Two wire legs carry the finger guard of a 60 mm fan; each holds the guard at two neighbouring corners. Datum is the centre of the fan's front face. The corner holes are at ±25 mm both ways, and rivets with 4 mm shanks and 7.6 mm heads clamp the leg there, with room for 1.6 mm under the head. Four rings of 1.5 mm wire, with mean diameters of 16.5, 28.5, 40.5 and 52.5 mm, are to be welded to the leg's rear side. Their middle plane is 2.5 mm in front of the face. A screwdriver passes 10 mm in front of the face and needs 4 mm around its axis. Hands will push on the guard. 100,000 legs a year.

A single 1.6 mm mild steel wire makes the whole leg, from one eye over the apex to the other, on a wire bender. The wire's thickness is what the rivets can clamp.

It forms a V with a 3 mm radius at the apex, and its arms run close to the diagonals, so each crosses all four rings. Over the rings the wire's middle is 4.0 mm in front of the fan, which puts it against them for welding. Its front is at 4.8 mm and clears the screwdriver.

Beyond the largest ring, two 55 degree bends bring the wire down to the fan's face. There it wraps 300 degrees into an eye with a 4.2 mm opening for the shank. The eye is 7.4 mm across, so the rivet's head covers it. Chrome plating follows welding.

The model, in CadQuery:

```python
"""Guard leg."""

from math import acos, cos, degrees, radians, sin, sqrt
import cadquery as cq

FAN_HOLES = 50
WIRE = 1.6
RING_WIRE = 1.5
RING_Z = 2.5
WELD_SINK = 0.03
LEG_OFFSET, APEX_R, KINK, KINK_R, EYE_R, EYE_WRAP, NECK = 0.6, 3, 55, 1.6, 2.9, 300, 0.5


def leg_path():
    """Half a guard leg, from the apex of its V to the eye: the edges of its moves."""
    z = RING_Z + (WIRE + RING_WIRE) / 2 - WELD_SINK
    slope = (z - WIRE / 2 - 2 * KINK_R * (1 - cos(radians(KINK)))) / sin(radians(KINK))
    neck = acos((KINK_R + LEG_OFFSET) / (KINK_R + EYE_R))
    run = 2 * KINK_R * sin(radians(KINK)) + slope * cos(radians(KINK)) + NECK + (KINK_R + EYE_R) * sin(neck)
    moves = [("BEND", 45, APEX_R), ("FEED", FAN_HOLES / sqrt(2) - LEG_OFFSET - APEX_R - run), ("TURN", 90), ("BEND", KINK, KINK_R), ("FEED", slope),
             ("TURN", 180), ("BEND", KINK, KINK_R), ("FEED", NECK), ("TURN", 90), ("BEND", degrees(neck), KINK_R), ("TURN", 180), *[("BEND", EYE_WRAP / 2, EYE_R)] * 2]
    at, heading, toward, edges = cq.Vector((LEG_OFFSET + APEX_R) * sqrt(2) - APEX_R, 0, z), cq.Vector(0, 1, 0), cq.Vector(1, 0, 0), []
    for word, size, *radius in moves:
        a = radians(size)
        if word == "TURN":
            toward = toward * cos(a) + heading.cross(toward) * sin(a)
        elif word == "FEED":
            edges.append(cq.Edge.makeLine(at, at + heading * size))
        else:
            centre = at + toward * radius[0]
            points = [centre + (heading * sin(a * k / 2) - toward * cos(a * k / 2)) * radius[0] for k in range(3)]
            edges.append(cq.Edge.makeThreePointArc(*points))
            heading, toward = heading * cos(a) + toward * sin(a), toward * cos(a) - heading * sin(a)
        at = edges[-1].endPoint()
    return edges


edges = leg_path()
path = cq.Wire.assembleEdges(edges)
leg = (
    cq.Workplane(cq.Plane(edges[0].startPoint(), (1, 0, 0), (0, 1, 0)))
    .circle(WIRE / 2)
    .sweep(path, transition="transformed")
    .mirror("XZ", union=True)
)

result = leg
```
